To tell a toy's controller where its leg crank stands, a sliding contact on the crank must bridge two tracks of a fixed circuit board, at radii of 6.6 and 9.1 mm, carrying 5 mA at 3 V. The crank's plastic disc, 22 mm across round a 9.4 mm hub, faces the board across a 1.6 mm gap and has two 1.4 mm pegs, at (−7.3, −5.4) and (−4.2, −5.6) mm from its axis, whose ends can be formed over. It turns at up to 25 rpm in either direction, across the edges of gold-plated pads, and 100,000 are needed a year.

Two contacts that press for the toy's life call for a spring metal that conducts. Phosphor bronze strip of 0.15 mm does both, and a progressive die suits the number.

A small base plate fits between hub and rim and lies on the two pegs, which are staked over it. Two holes keep it from turning, so it needs no screw.

From the base, two fingers 1.2 mm wide and 6.4 mm long slope down by 13° and reach the board on the two tracks. Each has a stiffness of about 0.43 N/mm. The die bends them further than they sit here, so they press when fitted.

Their ends are turned up by 25° over a 0.5 mm radius. The contact is therefore a smooth curve, which rides over the pads' edges both ways; a plain cut end would catch when the crank runs toward it.

CAD program (CadQuery, mm):

```python
"""Wiper. Two sprung fingers bridge the pose board's ring and its three pads."""

import math
import cadquery as cq

WIPER_T = 0.15
WIPER_FINGERS = (-5.8, -8.6)
WIPER_PEGS = [(-7.3, -5.4), (-4.2, -5.6)]
WIPER_ROOT = -3.4
WIPER_L = 6.4
WIPER_BEND = 13
WIPER_TOE_L, WIPER_TOE_RISE = 0.8, 25  # each finger's end is turned up, and rides over the pads' edges both ways


def sin(degrees):
    return math.sin(math.radians(degrees))


def cos(degrees):
    return math.cos(math.radians(degrees))


def toward(start, length, angle):
    return start[0] + length * cos(angle), start[1] + length * sin(angle)


STAKE_D = 1.4
WIPER_W, WIPER_R = 1.2, 0.5
WIPER_BASE = [(WIPER_FINGERS[1] - WIPER_W / 2, WIPER_ROOT), (WIPER_FINGERS[1] - WIPER_W / 2, -6), (-7.6, -7.4), (-2.6, -7.4), (-2.6, -4.2), (-3.4, WIPER_ROOT)]

centre = (WIPER_ROOT, -WIPER_T - WIPER_R)
inner, outer = ([toward(centre, r, 90 - WIPER_BEND * k / 2) for k in range(3)] for r in (WIPER_R, WIPER_R + WIPER_T))
toe_centre = toward(toward(outer[-1], WIPER_L, -WIPER_BEND), WIPER_R, 90 - WIPER_BEND)
upper, lower = ([toward(toe_centre, r, (WIPER_BEND + WIPER_TOE_RISE) * k / 2 - WIPER_BEND - 90) for k in range(3)] for r in (WIPER_R, WIPER_R + WIPER_T))
finger = (
    cq.Workplane("YZ")
    .moveTo(*outer[0])
    .spline(outer[1:], includeCurrent=True)
    .lineTo(*upper[0])
    .spline(upper[1:], includeCurrent=True)
    .lineTo(*toward(upper[-1], WIPER_TOE_L, WIPER_TOE_RISE))
    .lineTo(*toward(lower[-1], WIPER_TOE_L, WIPER_TOE_RISE))
    .lineTo(*lower[-1])
    .spline(lower[-2::-1], includeCurrent=True)
    .lineTo(*inner[-1])
    .spline(inner[-2::-1], includeCurrent=True)
    .close()
    .extrude(WIPER_W)
)

wiper = (
    cq.Workplane("XY")
    .polyline(WIPER_BASE)
    .close()
    .pushPoints(WIPER_PEGS)
    .circle(STAKE_D / 2 + 0.05)
    .extrude(-WIPER_T)
)
for x in WIPER_FINGERS:
    wiper = wiper.union(finger.translate((x - WIPER_W / 2, 0, 0)))

result = wiper
```
